A robot arm stands on a welded steel column. This part closes the column's top and takes the arm's three foot screws.

Datum: the arm's vertical axis, x forward.

- Column below: 206 mm square outside, centred at x = 18 mm.
- Three M12 screws on a 140 mm radius, at 0° and ±120°. Each reaches 14 mm below the spacer pad that it passes through.
- The pads are welded on top, one round each screw, 64 mm long along the circle and 36 mm wide.
- Tipping moment from the arm: 1,250 N m in any direction.
- The column is powder coated inside after welding, through this part.
- Dry, dusty room. 40 a year.

The screws stand up to 19 mm outside the column's walls, so the plate works as a short bracket. Tipping about the line of two screws pulls the third with 1,250 / 0.21 = 6 kN. Over a 64 mm width, 15 mm of S235 then sees 6,000 x 19 / 2,400 = 47 MPa. The same thickness holds the full 14 mm of M12 thread, so no nuts are needed underneath.

The plate is laser-cut, and tapped after welding so that heat does not shift the threads. It runs from x = -128 to a rounded nose at 174 mm, which leaves room for welds in front of and behind the pads. Its sides, at ±146 mm, come level with the outer edges of the rear pads. A 100 mm hole over the column's middle lets the powder in.

The part in CadQuery (millimetres):

```python
"""Top plate."""

import cadquery as cq

FOOT_SCREW = 12
FOOT_CIRCLE = 280
PEDESTAL_X = 18  # its middle lies ahead of axis 1
TOP_PLATE_T, TOP_PLATE_BACK, TOP_PLATE_SIDE, TOP_PLATE_FRONT, TOP_PLATE_NOSE = 15, -128, 146, 114, 174


plate = (
    cq.Workplane("XY")
    .moveTo(TOP_PLATE_FRONT, TOP_PLATE_SIDE)
    .lineTo(TOP_PLATE_BACK, TOP_PLATE_SIDE)
    .lineTo(TOP_PLATE_BACK, -TOP_PLATE_SIDE)
    .lineTo(TOP_PLATE_FRONT, -TOP_PLATE_SIDE)
    .threePointArc((TOP_PLATE_NOSE, 0), (TOP_PLATE_FRONT, TOP_PLATE_SIDE))
    .close()
    .extrude(TOP_PLATE_T)
)
plate = plate.edges("|Z").edges(">X").fillet(70)
plate = plate.edges("|Z").edges("<X").fillet(12)

plate = (
    plate.faces(">Z").workplane(origin=(0, 0, TOP_PLATE_T))
    .pushPoints([(PEDESTAL_X, 0)])
    .hole(100)  # lets the powder in
    .faces(">Z").workplane(origin=(0, 0, TOP_PLATE_T))
    .polarArray(FOOT_CIRCLE / 2, 0, 360, 3)
    .hole(FOOT_SCREW)
)

result = plate
```
